A carton gripper's jaw hangs from a sliding carrier and needs stiffening from behind by a pair of these parts. Datum: the jaw's back face and the carrier's underside.

The jaw is an aluminium plate, 9.53 mm thick and 160 mm wide, which reaches from 8 mm above the carrier's underside to 447 mm below it. A 25 mm bar crosses its back from 421 mm down. The carrier, 12.7 mm thick, runs back to 160 mm and has clearance holes for M5 screws at 12.5, 78.5 and 144.5 mm from the jaw, 44 mm to each side of the middle. A cylinder 65 mm square lies on the middle line between the pair.

That cylinder pushes the jaw 40 mm below the carrier with up to 1,178 N, and in the worst case the carton pushes back only at the jaw's lower edge. All this rides on a robot, so grams count. Two per jaw and two jaws make 4,000 a year.

Each brace takes half the force: 589 N on a lever of 447 − 40 = 407 mm, or 240 Nm at the carrier. That moment fades toward the jaw's lower end, and so does the brace. It is 158 mm deep at the top, curves in through a 40 mm radius, and is 14 mm deep at its foot. The foot ends 410 mm down, 11 mm above the cross bar.

I cut it by laser from 9.53 mm 6061-T6 plate, the jaw's own thickness, and weld it along the jaw's back. On its 44 mm line its inner face stays about 7 mm off the cylinder.

Three M5 threads, 15 mm deep, go into the top edge, with 2.3 mm of metal on either side. The moment pulls hardest on the front screw, with about 1.3 kN. The threads are cut after welding, because the weld's shrinkage would otherwise move them away from the carrier's holes.

The part in FreeCAD (millimetres):

```python
"""Jaw brace: x runs back from the jaw's back face, y down from the carrier's underside.

The carrier and its screws are first placed from the gripper's flange, with z up.
"""

import math

import FreeCAD as App
import Part
from FreeCAD import Vector

PITCH = {3: 0.5, 4: 0.7, 5: 0.8, 6: 1, 8: 1.25, 10: 1.5, 12: 1.75, 14: 2, 16: 2, 20: 2.5, 24: 3}


def tapped(places, size, depth):
    """What the drills and taps take out."""
    pitch = PITCH[size]
    r = round(size - pitch + 0.01, 1) / 2
    drilled = depth + 3 * pitch
    tip = 0.6 * r
    thread = Part.makeCylinder(size / 2, depth + 0.5, Vector(0, 0, -depth))
    drill = Part.makeCylinder(r, drilled, Vector(0, 0, -drilled))
    point = Part.makeCone(0, r, tip, Vector(0, 0, -drilled - tip))
    cutter = thread.multiFuse([drill, point]).removeSplitter()
    return [cutter.transformed(at.toMatrix()) for at in places]


def belt(circles):
    """The outline that runs anticlockwise round circles (x, y, radius); a negative radius is a hollow corner."""
    pairs = list(zip(circles, [*circles[1:], circles[0]]))
    normals = [math.atan2(b[1] - a[1], b[0] - a[0]) - math.acos((a[2] - b[2]) / math.dist(a[:2], b[:2])) for a, b in pairs]
    edges = []

    def on(circle, angle):
        return Vector(circle[0] + circle[2] * math.cos(angle), circle[1] + circle[2] * math.sin(angle), 0)

    for k, (a, b) in enumerate(pairs):
        start, end = normals[k - 1], normals[k]
        if a[2]:
            turn = (end - start) % math.copysign(math.tau, a[2])
            edges.append(Part.Arc(on(a, start), on(a, start + turn / 2), on(a, end)).toShape())
        edges.append(Part.LineSegment(on(a, end), on(b, end)).toShape())
    return Part.Wire(edges)


CARTON = (520, 240, 600)
FIXED_X = -120
JAW_X = FIXED_X + CARTON[0]
ADAPTER = (FIXED_X, 130, -160, 160, -15, 0)
BEAM_HIGH = 50.8
BEAM_UNDER = ADAPTER[4] - BEAM_HIGH
RAIL_HIGH = 30
JAW_THICK = 9.53
JAW_BACK = JAW_X + JAW_THICK
CARRIER = (JAW_BACK + 1, 570, -50.8, 50.8, BEAM_UNDER - RAIL_HIGH - 12.7, BEAM_UNDER - RAIL_HIGH)
BRACE_Y = 44
BRACE_SCREWS = [App.Placement(Vector(x, BRACE_Y, CARRIER[4]), App.Rotation()) for x in (422, 488, 554)]
BRACE_AT = App.Placement(Vector(JAW_BACK, BRACE_Y - JAW_THICK / 2, CARRIER[4]), App.Rotation(Vector(1, 0, 0), -90))
JAW_BRACE = [(0, 0, 0), (158, 0, 0), (158, 24, 0), (85, 165, -40), (14, 410, 0), (0, 410, 0)]

part = Part.Face(belt(JAW_BRACE)).extrude(Vector(0, 0, JAW_THICK))
part = part.cut(tapped([BRACE_AT.inverse() * at for at in BRACE_SCREWS], 5, 15))

result = part.removeSplitter()
Part.show(result)
```
